- Sets how deep a bearing cartridge sits in a robot's wrist, and so the backlash of the mitre gear on its shaft. Target: 0.1 mm of backlash, with 20° teeth on 45° cones.
- Fits between the cartridge's flange, 122 mm across, and a machined face. The nominal gap is 0.5 mm; castings and gears vary it by a few tenths.
- Everything is centred on the cartridge's axis: its body is 90 mm across, and six M6 screws pass on a 106 mm circle, evenly spaced.
- An O-ring on the body stands out to 91 mm. The part has to slide on over it without cutting it.
- Load: the clamp force of the screws, about 54 kN together. The shim lies on the dry side of the O-ring, away from the gears' oil.
- 1,200 are fitted each year.

The fitter measures the mesh and picks a thickness, so this part is a family: one outline, cut from shim steel in a range round the nominal 0.5 mm. On 45° cones with 20° teeth, backlash changes by about half the axial shift. Steps of 0.05 mm therefore move it by some 0.025 mm, fine enough for a target of 0.1.

The outside matches the flange at 122 mm, so the clamp force spreads over the full seat: 54 kN on about 4,900 mm² is 11 MPa, and soft DC01 strip does not creep under that. The bore is 91.5 mm. A close fit on the 90 mm body would scrape the O-ring. The six screws centre the shim instead, through 6.6 mm holes.

Laser cutting needs no tool and makes every thickness from one file. The shims are oiled against rust, since a coating would add to the thickness.

The model, in FreeCAD:

```python
"""Cartridge shim."""

import math
import FreeCAD as App
import Part
from FreeCAD import Vector

CARTRIDGE_D = 90
CARTRIDGE_FLANGE = (122, 8)
CARTRIDGE_SCREWS = (106, 6)
CARTRIDGE_SHIM = 0.5
CLEARANCE = {3: 3.4, 4: 4.5, 5: 5.5, 6: 6.6, 8: 9, 10: 11, 12: 13.5, 16: 17.5, 24: 25}


def polar(r, angle, u=0, v=0):
    return u + r * math.cos(math.radians(angle)), v + r * math.sin(math.radians(angle))


def ring(circle, count, start=0.5):
    return [polar(circle / 2, (k + start) * 360 / count) for k in range(count)]


def pierced(sheet, cutouts, thickness):
    """Holes (u, v, d) through a sheet."""
    return sheet.cut([Part.makeCylinder(d / 2, thickness + 2, Vector(u, v, -1)) for u, v, d in cutouts])


def clear(spots, d):
    """Clearance holes for screws of size d, as cutouts."""
    return [(u, v, CLEARANCE[d]) for u, v in spots]


SHIM_HOLES = [(0, 0, CARTRIDGE_D + 1.5), *clear(ring(*CARTRIDGE_SCREWS), 6)]  # it passes over the O-ring

shim = Part.makeCylinder(CARTRIDGE_FLANGE[0] / 2, CARTRIDGE_SHIM)
shim = pierced(shim, SHIM_HOLES, CARTRIDGE_SHIM)

result = shim
Part.show(result)
```
